The electric bay of a machine tending station is opened from behind by a fitter, who needs both hands free for the wiring. Design its cover; 100 a year.

With the bay's middle as datum, the frame offers two 60 mm tubes across, centred 228 mm above and below, and a flat strip at each side from 485 to 515 mm out, all flush. The M4 threads are there already: five in each tube, 220 mm apart about the middle, and one in each strip at 493 mm.

The towers' faces begin 505 mm to either side. Foam 2 mm thick lies between frame and cover and should be squeezed to 1.4 mm all round. Coolant may splash on it.

Nothing is mounted on this cover, so no lead ties it to the bay and the fitter can put it aside. That leaves a flat sheet with a row of screws: DC01, 2 mm, laser-cut and powder coated.

The bay holds 230 V, and powder and foam part the sheet from the earthed frame, so without a sure bond to earth a loose wire could make the cover live. A spot 10 mm across, round the upper row's middle hole on the outer face, is therefore masked from the powder. A toothed washer under that screw's head, greased against rust, bites the bare steel there, and the screw's thread earths the cover without a lead. Foam settles and would let that screw go slack, so it tightens against a steel collar round it, 9 mm across and 1.4 mm thick. The foam's designer is asked for an 8.5 mm hole there, which grips the collar. The frame's designer is asked to keep the middle thread of both tubes clean of paint, as the cover also fits upside down.

It is 1,006 × 500 mm. The width leaves 2 mm to each tower face. The height takes the sheet 22 mm past the screws, well onto both tubes.

Twelve 4.5 mm holes match the M4 threads. Sheet between screws bows away from the foam, so 2 mm goes with the 220 mm spacing; thinner sheet would want more screws. At 1.006 × 0.5 × 0.002 × 7,850 = 7.9 kg, one person can still lift it off.

The part in CadQuery (millimetres):

```python
"""Rear panel. It carries nothing, so no lead hangs on it when the bay is opened."""

import cadquery as cq

CLEAR = {3: 3.4, 4: 4.5, 5: 5.5, 6: 6.6, 8: 9, 10: 11, 12: 13.5}


def both(*points):
    return [(side * u, v) for u, v in points for side in (1, -1)]


WIDTH = 1270
TOWER = 130
SHEET = 2
TUBE = 60
LINER_T = 10
INSIDE = WIDTH / 2 - TOWER
SILL_Z = 165
DECK_RAIL_Z = 621
FLOOR_Z = SILL_Z + TUBE / 2
BAY_TOP = DECK_RAIL_Z - TUBE / 2
BAY_Z, BAY_H = (FLOOR_Z + BAY_TOP) / 2, BAY_TOP - FLOOR_Z
REAR_XS = range(-440, 441, 220)
SHEET_SCREW = 4
STRIP_W = 30
REAR_W, REAR_H = 2 * INSIDE - 4, BAY_H + 2 * TUBE - 16  # the rear panel
REAR_SCREWS = [(x, z - BAY_Z) for x in REAR_XS for z in (SILL_Z, DECK_RAIL_Z)] + both((INSIDE + LINER_T - STRIP_W + 8, 0))
width = REAR_W
height = REAR_H
thickness = SHEET
holes = [(CLEAR[SHEET_SCREW], REAR_SCREWS)]  # round the upper middle one the outer face, z = 2, is masked from the powder, 10 across, for the earth
radius = 2

part = (
    cq.Workplane("XY")
    .box(width, height, thickness, centered=(True, True, False))
    .edges("|Z")
    .fillet(radius)
)
for diameter, points in holes:
    part = part.faces(">Z").workplane(origin=(0, 0, 0)).pushPoints(points).hole(diameter)

result = part
```
